- First reduction in a robot's swivel drive: it takes the motor pinion's torque to a hollow gear shaft.
- Pinion: module 2.5, 26 teeth, 20 degrees, on an axis 196.25 mm away.
- Shaft: a ground seat of 126.08 mm against a shoulder of 151 mm; the shaft's bore is 106 mm. Datum: the shoulder.
- The pinion's teeth run from 6 mm behind the shoulder to 20 mm ahead of it. A bearing starts 22 mm ahead.
- The housing is 348 mm across inside.
- Peak torque on the wheel 320 N m, both ways, at about 570 rpm.
- Runs in grease. Backlash shows at the robot's tool, so the teeth must run true.
- 400 a year.

The pinion and the centre distance fix 131 teeth of module 2.5, which gives a 332.5 mm tip circle with about 8 mm of room round it. I make the wheel 20 mm wide, fully under the pinion and 2 mm short of the bearing.

It is a plain ring, turned and hobbed from 42CrMo4. Only the toothed rim is induction hardened. Carburising would heat the whole thin ring and could warp it. The flanks are then ground.

The bore is 126 mm, so the wheel is shrunk on with 0.08 mm of interference. On this hollow shaft that gives about 18 MPa, or roughly 1,000 N m of grip at 0.12 friction, three times the peak.

Two reamed 6 mm holes on a 138 mm circle take dowels into the shoulder, as a second hold if the fit ever slips.

The part in FreeCAD (millimetres):

```python
"""Centre wheel. The shaft's shoulder is at z = 58, and +z runs ahead, to the bearing."""

import math
import FreeCAD as App
import Part
from FreeCAD import Vector


def polar(radius, angle, z=0):
    return Vector(radius * math.cos(math.radians(angle)), radius * math.sin(math.radians(angle)), z)


def circle(d, count, z=0):
    return [polar(d / 2, 360 * k / count, z) for k in range(count)]


BACKLASH = 0.05  # off each tooth: 0.1 a mesh, which through the swivel drive's two meshes is 0.16 at the robot's full reach
MODULE, COUNT = 2.5, 131
START, END = 58, 78
PITCH = MODULE * COUNT / 2
TIP = PITCH + MODULE
BORE = 126
EDGE = 0.5
DOWEL, DOWEL_DEPTH = 6, 22
CENTRE_DOWELS = circle(138, 2, END - DOWEL_DEPTH)


def half_tooth(r):
    """Half the angle that an involute tooth of 20 degrees takes at a radius."""
    pressure = math.radians(20)
    a = math.acos(min(1, PITCH * math.cos(pressure) / r))
    return math.degrees((math.pi * MODULE / 2 - BACKLASH) / (2 * PITCH) + math.tan(pressure) - pressure - math.tan(a) + a)


def gear_outline(z, beyond=0):
    """The first tooth lies on +x; the flanks may run on beyond the tips."""
    root, tip = PITCH - 1.25 * MODULE, TIP + beyond
    step, edges = 360 / COUNT, []
    radii = [root + (tip - root) * f for f in (0, 0.1, 0.3, 0.62, 1)]
    for k in range(COUNT):
        a = k * step
        flanks = []
        for s in (-1, 1):
            flank = Part.BSplineCurve()
            flank.interpolate([polar(r, a + s * half_tooth(r), z) for r in radii])
            flanks.append(flank.toShape())
        top = Part.Arc(*[polar(tip, a + s * half_tooth(tip), z) for s in (-1, 0, 1)]).toShape()
        gap = Part.LineSegment(polar(root, a + half_tooth(root), z), polar(root, a + step - half_tooth(root), z)).toShape()
        edges += [flanks[0], top, flanks[1], gap]
    return Part.Face(Part.Wire(edges))


# The turned ring, its edges chamfered; its seam lies in the gap between teeth on -x
ring = Part.makeCylinder(TIP, END - START, Vector(0, 0, START))
ring = ring.cut(Part.makeCylinder(BORE / 2, END - START + 2, Vector(0, 0, START - 1)))
ring = ring.makeChamfer(EDGE, [e for e in ring.Edges if isinstance(e.Curve, Part.Circle)])
ring = ring.rotated(Vector(0, 0, 0), Vector(0, 0, 1), 180)

# The teeth run past both faces and the tips of the ring
teeth = gear_outline(START - 1, 0.2).extrude(Vector(0, 0, END - START + 2))
wheel = ring.common(teeth)

# Dowel holes
for spot in CENTRE_DOWELS:
    wheel = wheel.cut(Part.makeCylinder(DOWEL / 2, DOWEL_DEPTH, spot))

result = wheel
Part.show(result)
```
